- The front panel of a humanoid robot's torso, with a small text display in it.
- Datum: the middle of the line between the shoulders; x sideways, y back, z up.
- Frame behind it: two 10 mm side plates, centred at x ±143, with front edges at y -62 down to z -64, and a front plate with its face at y -49.
- Cables reach forward to y -100.
- Collar above: its edge runs level at z -31.5 out to x ±82, then rises to z 6.5 at x ±171.
- Side panels: their edges run from (±171.5, -49.5) through (±107.5, -106.5) and (±86.5, -263.5) to (±57.5, -313.5), in x and z. Above z -49.5 they begin at y -44.5. Outer faces run on flush; the front lies at y -122 on top and -105 at the bottom.
- Round shoulder mounts, 123 mm across on the shoulder line, pass out through the torso's sides.
- Display: 72 x 38 mm bezel, body 67.6 x 33.6 x 10 mm, centre at z -81.
- Taken off for service from the front. Knocks by hand. 50 a year.

The seams give a shield shape, wide at the shoulders and narrow at the waist. The upper corners are cut back on a 126 mm circle, which leaves 1.5 mm round the shoulder mounts. The face between them is mostly flat facets, which carry on into the side panels. I print it in PA12 and paint it: the panel is about 345 mm wide with posts up to some 67 mm deep, and 50 a year don't pay for a mould.

The wall is 3 mm. Five 12 mm posts grow from it back to the frame: two on each side plate's edge, at z -28 and -50, and one on the front plate at z -245. Each has a 7 mm pocket from the front that leaves 4 mm under the head of an M3 screw, so the panel comes off forwards without reaching behind it.

The window is 68 x 34 mm. The display's body drops in and its bezel covers the edge by 2 mm all round.

The part in CadQuery (millimetres):

```python
"""Chest plate."""

import cadquery as cq


def both(value):
    return -value, value


def mirrored(points):
    """A whole outline from its half on the side of positive u."""
    return [*points, *[(-p[0], *p[1:]) for p in reversed(points)]]


SOCKET_FLANGE = 122
TORSO_LOW = [(-312, (60, -105), (140, -54), (154, -14), (154, 72), (124, 88)), (-284, (78, -116), (160, -50), (168, -14), (168, 74), (136, 92)),
             (-108, (101, -120), (170, -60), (174, -12), (174, 74), (140, 92)), (-32, (82, -122), (171, -75), (174, -12), (174, 74), (140, 92))]
TORSO_TOP = [TORSO_LOW[-1], (6, (83, -110), (171, -73), (174, -12), (174, 72), (140, 90)), (36, (84, -94), (171, -64), (174, -12), (174, 63), (140, 82)),
             (58, (85, -68), (171, -46), (174, -10), (174, 45), (140, 62)), (72, (86, -40), (171, -24), (174, -6), (174, 24), (140, 36)), (77, (86, -22), (171, -10), (174, -1), (174, 10), (140, 20))]
SHELL_T = 3
COLLAR_SEAM = [(82, -32), (171, 6), (200, 6)]
CHEST_SEAM = [(171, -49), (107, -106), (86, -263), (57, -313)]
DISPLAY, DISPLAY_Z = (72, 38), -81
PLATE_X = 138
SIDE_T = 10
PLATE_FRONT = -44
PLATE_R = 62
FRONT_T = 5
PLATE_MID = PLATE_X + SIDE_T / 2
CHEST_SCREW_Z, BELLY_SCREW = (-28, -50), (0, -245)
CHEST_SCREWS = [(-PLATE_R, [(x, z) for x in both(PLATE_MID) for z in CHEST_SCREW_Z]), (PLATE_FRONT - FRONT_T, [BELLY_SCREW])]


def torso_section(row, inset):
    z, *creases = row
    shrink = [(-0.3, 1), (-0.95, 0.7), (-1, 0.1), (-1, -0.55), (-0.3, -1)]
    points = mirrored([(x + inset * u, y + inset * v) for (x, y), (u, v) in zip(creases, shrink)])
    return cq.Wire.makePolygon([cq.Vector(x, y, z) for x, y in points], close=True)


def torso_skin(inset=0.0):
    """The torso as one solid: facets below, a smooth crown over the shoulders."""
    low = [(TORSO_LOW[0][0] - bool(inset), *TORSO_LOW[0][1:]), *TORSO_LOW[1:]]
    top = [(row[0] - inset * max(row[0], 0) / 70, *row[1:]) for row in TORSO_TOP]
    facets = cq.Solid.makeLoft([torso_section(row, inset) for row in low], True)
    crown = cq.Solid.makeLoft([torso_section(row, inset) for row in top])
    return cq.Workplane(obj=facets).union(cq.Workplane(obj=crown))


def torso_shell():
    shell = torso_skin().cut(torso_skin(SHELL_T))
    for x in (140, -200):
        shell = shell.cut(cq.Workplane("YZ", origin=(x, 0, 0)).circle((SOCKET_FLANGE + 4) / 2).extrude(60))
    return shell


def seam_block(points, long=400):
    return cq.Workplane("XZ", origin=(0, -200, 0)).polyline(points).close().extrude(-long)


def pins(y, points, d, length):
    """Round bars from y towards the front."""
    return cq.Workplane("XZ", origin=(0, y, 0)).pushPoints(points).circle(d / 2).extrude(length)


def above_collar():
    return mirrored([*COLLAR_SEAM, (200, 100)])


def shell_posts(body, screws, skin):
    for y, points in screws:
        body = (
            body.union(pins(y, points, 12, 90).intersect(skin))
            .cut(pins(y, points, 3.8, 100))
            .cut(pins(y - 4, points, 7, 96))
        )
    return body


def chest_outline():
    return mirrored([(200, 20), (200, CHEST_SEAM[0][1]), *CHEST_SEAM])


chest = (
    torso_shell()
    .intersect(seam_block(chest_outline(), 200 - 45))
    .cut(seam_block(above_collar()))
)
chest = shell_posts(chest, CHEST_SCREWS, torso_skin(1))

window = (
    cq.Workplane("XY")
    .box(DISPLAY[0] - 4, 20, DISPLAY[1] - 4)
    .edges("|Y")
    .fillet(2)
    .translate((0, -120, DISPLAY_Z))
)

result = chest.cut(window)
```
